A vertical ball screw in a test frame is held by a pair of angular contact bearings above a thick plate. Its lock nut sits below that plate, where a spanner reaches it. This part carries the nut's clamping force up to the bearings.

- Datum: the lock nut's upper face, z = 0. That face reaches out to 26 mm diameter.
- The bearings' inner rings start at z = 52.5 mm. Their face runs from 20 to about 28.6 mm diameter.
- The screw's journal is 20 mm, and the part must slide over it by hand.
- The plate between has a 42 mm bore and doesn't turn. The part turns with the screw at 100 rev/min.
- Axial load is 5.5 kN at overload, besides the nut's preload.
- Oily indoor air.
- 80 a year.

The part is a plain sleeve in compression, so mild steel is enough. It is turned from tube, with both ends faced square to the bore, because a tilted end would bend the screw's journal.

- Length is 52.5 mm, from nut to inner ring.
- The bore is 20.1 mm, which leaves 0.1 mm on the journal for sliding on.
- The outside is 26 mm, as wide as the nut's face. It stays on the inner ring and clears the plate's bore by 8 mm all round.
- Edges have 0.3 mm chamfers, so no burr keeps an end from seating.

At the chamfered ends the ring runs from 20.7 to 25.4 mm diameter, or 170 mm². The stress is 5,500 / 170 = 32 MPa, which leaves plenty for the preload.

The part in FreeCAD (millimetres):

```python
"""Bearing spacer. Reaches through the bed from the lock nut to the bearings' inner rings."""

import FreeCAD as App
import Part
from FreeCAD import Vector

BED_TOP = 312
BED_T = 50.5
BED_LOW = BED_TOP - BED_T
JOURNAL = 20
LOCK_NUT_Z, LOCK_SPACER_D = BED_LOW - 2, 26  # the lock nut lies under the bed, where a hook spanner reaches it

spacer = Part.makeCylinder(LOCK_SPACER_D / 2, BED_TOP - LOCK_NUT_Z)
spacer = spacer.cut(Part.makeCylinder((JOURNAL + 0.1) / 2, BED_TOP - LOCK_NUT_Z))
spacer = spacer.makeChamfer(0.3, [e for e in spacer.Edges if isinstance(e.Curve, Part.Circle)])

result = spacer
Part.show(result)
```
